Background: the open bay of a kitchen hutch holds a microwave oven. This is the upper panel of the bay's back, and the oven's plug goes out through it.

Requirements, with heights from the lower edge of the rail in front of the panel:
- The sides are 704 mm apart, with grooves 6 deep and 6.6 wide.
- The rail is 76 high and 18 thick, and takes screws from behind.
- The next panel below ends at -139.5; the one above starts at +39. Leave 1 mm at each seam. Nothing supports the lower seam between the sides.
- The tallest oven reaches -104.5.
- The plug is 50 mm across.
- The panel is seen from the front and gets steam and an occasional knock from the oven.
- 5,000 are needed a year.

The lower edge stands free over 704 mm, and an oven may knock it while it is lifted in. I use 6 mm MDF, which is eight times as stiff as 3 mm sheet and still has 0.6 mm of play in the grooves. The panel is 714 wide, 5 mm into each groove, and 176.5 high.

The plug's hole is 65 mm across and centred, 29.5 mm below the rail's edge. All of it lies above the tallest oven, by 42 mm, so a hand can feed the plug over the top. The rail covers the upper 3 mm and leaves 62 mm clear, enough for a 50 mm plug.

Four countersunk screws, 19 mm above the rail's lower edge, hold the panel. They don't square the box, as all four stand in one rail and the panel has 1 mm of play at the bottom of each groove. They clear the hole by 66 mm. Holes, countersinks and outline are routed from the rear face, and the panel is coated dark like the bay.

The part in OpenSCAD (millimetres):

```openscad
/*
Upper bay back.

The origin is the middle of the panel's lower rear edge, 138.5 below the lower edge of the rail
in front of the panel; z points up, and the panel's front faces -y.
The heights below are from the room's floor: that rail's lower edge is REAR_RAIL_Z, at 1229.5.
FRONT_RAIL_Z belongs to another rail, at the front of the hutch.
*/

$fn = 96;

SIDE = 22;
BOARD = 16;
PLAY = 0.5;  // between two boards that are each located by their own dowels or screws
HUTCH_W = 748;
HUTCH_IN = HUTCH_W - 2 * SIDE;
RAIL_H = 76;
FRONT_RAIL_Z = 1246;
FLOOR_Z = FRONT_RAIL_Z + RAIL_H - BOARD;  // the cupboard floor lies flush with the front rail
REAR_RAIL_Z = FLOOR_Z - PLAY - RAIL_H;
CABLE_D = 65;
CABLE_Z = 1200;
BAY_BACK_T = 6;  // thicker, as the edges at the seam stand free
GROOVE_DEPTH = 6;
BACK_PLAY = 1;
BAY_BACK_TOP = REAR_RAIL_Z + RAIL_H / 2;
BACK_IN = GROOVE_DEPTH - BACK_PLAY;
SEAM_Z = 1090;
SEAM = 1;
BACK_SCREW_X = [-270, -90, 90, 270];
BACK_SCREW_EDGE = 19;
SCREW_D = 3.5;
SCREW_CLEAR = 3.8;

bottom = SEAM_Z + SEAM;
screw_z = REAR_RAIL_Z + BACK_SCREW_EDGE - bottom;
width = HUTCH_IN + 2 * BACK_IN;
eps = 0.01;

module through_hole(d) {
    translate([0, 0, -eps])
        cylinder(d = d, h = BAY_BACK_T + 2 * eps);
}

// 90 degree countersink, 2 * SCREW_D wide at the rear face
module screw_hole() {
    through_hole(SCREW_CLEAR);
    translate([0, 0, -eps])
        cylinder(r1 = SCREW_D + eps, r2 = 0, h = SCREW_D + eps);
}

// drawn flat with the rear face down, then stood up
rotate([90, 0, 0])
    difference() {
        translate([-width / 2, 0, 0])
            cube([width, BAY_BACK_TOP - bottom, BAY_BACK_T]);

        for (x = BACK_SCREW_X)
            translate([x, screw_z, 0])
                screw_hole();

        translate([0, CABLE_Z - bottom, 0])
            through_hole(CABLE_D);
    }
```
